Inside the end of a small ball guide, 1.6 mm balls make a 180 degree turn, unloaded, on a centre radius of 1.7 mm. The end cap forms the outside of that turn as a 1.9 mm round channel. Your piece is the inside of it.

It sits in a half-round pocket of the cap, radius 1.09 mm and 2.56 mm high, centred on the turn's axis. It must stay there by itself during assembly. Afterwards the steel body's flat end closes the pocket. The body's ball passages open to 2.1 mm at that face, 1.7 mm each side of the axis. At the middle of its top and of its bottom, the pocket has a well for a gate scar: 1.1 mm wide, 0.17 mm high and 0.7 mm deep from that face.

Oil arrives at the closed face, at the middle of the pocket's top, through a groove 0.4 mm wide. It has to reach both ends of the turn. The mould can't have side slides. We use 400,000 a year.

The shape that fills the inside of the turn is half a spool: a half cylinder with a round channel swept round it. With its flat back on the mould's parting line, it has no undercut and needs no slides. The gate goes on one end, beside the oil groove and within the well's width, where its scar may stand up to 0.15 mm high without touching the cap. Acetal gives the balls a slippery wall and a little spring for the press fit.

The half cylinder has a radius of 1.1 mm and a height of 2.6 mm. It is therefore 0.04 mm tight between its ends and 0.02 mm across the diameter, so it grips mostly end to end.

The 1.9 mm channel continues the cap's and leaves a waist of 0.75 mm radius. Two crossed grooves in the back, 0.4 mm wide and 0.25 mm deep, take oil from the top to both ends of the turn and still leave 0.5 mm at the waist. A lead-in to 2.1 mm at each end matches the body's passages, so no step catches a ball.

The model, in CadQuery:

```python
"""Return guide. The inside of a turn: half a spool, its flat back on x = 0."""

import cadquery as cq

TURN_R = 1.7
TURN_D = 1.9
MOUTH_D = 2.1
GUIDE_R = 1.1
GUIDE_H = 2.6
FEED_W = 0.4
GUIDE_FEED_DEPTH = 0.25


def pair(y, z):
    return [(y, z), (-y, z)]


def lead_in(d):
    """A 90 degree countersink, up from z = 0."""
    return cq.Solid.makeCone(d / 2, 0, d / 2)


def guide_passages():
    """What is sunk into the guide's back: crossed grooves that lead the oil to both ends of the turn, and a lead-in at each."""
    mouth = lead_in(MOUTH_D)
    mouths = (
        cq.Workplane("YZ")
        .pushPoints(pair(TURN_R, 0))
        .eachpoint(lambda loc: mouth.moved(loc), True)
    )
    return (
        cq.Workplane("YZ")
        .rect(FEED_W, GUIDE_H)
        .extrude(GUIDE_FEED_DEPTH)
        .union(cq.Workplane("YZ").rect(2 * GUIDE_R, FEED_W).extrude(GUIDE_FEED_DEPTH))
        .union(mouths)
    )


passages = guide_passages()
guide = (
    cq.Workplane("XY")
    .moveTo(0, -GUIDE_R)
    .threePointArc((GUIDE_R, 0), (0, GUIDE_R))
    .close()
    .extrude(GUIDE_H / 2, both=True)
    .cut(cq.Workplane(obj=cq.Solid.makeTorus(TURN_R, TURN_D / 2)))
    .cut(passages)
)

result = guide
```
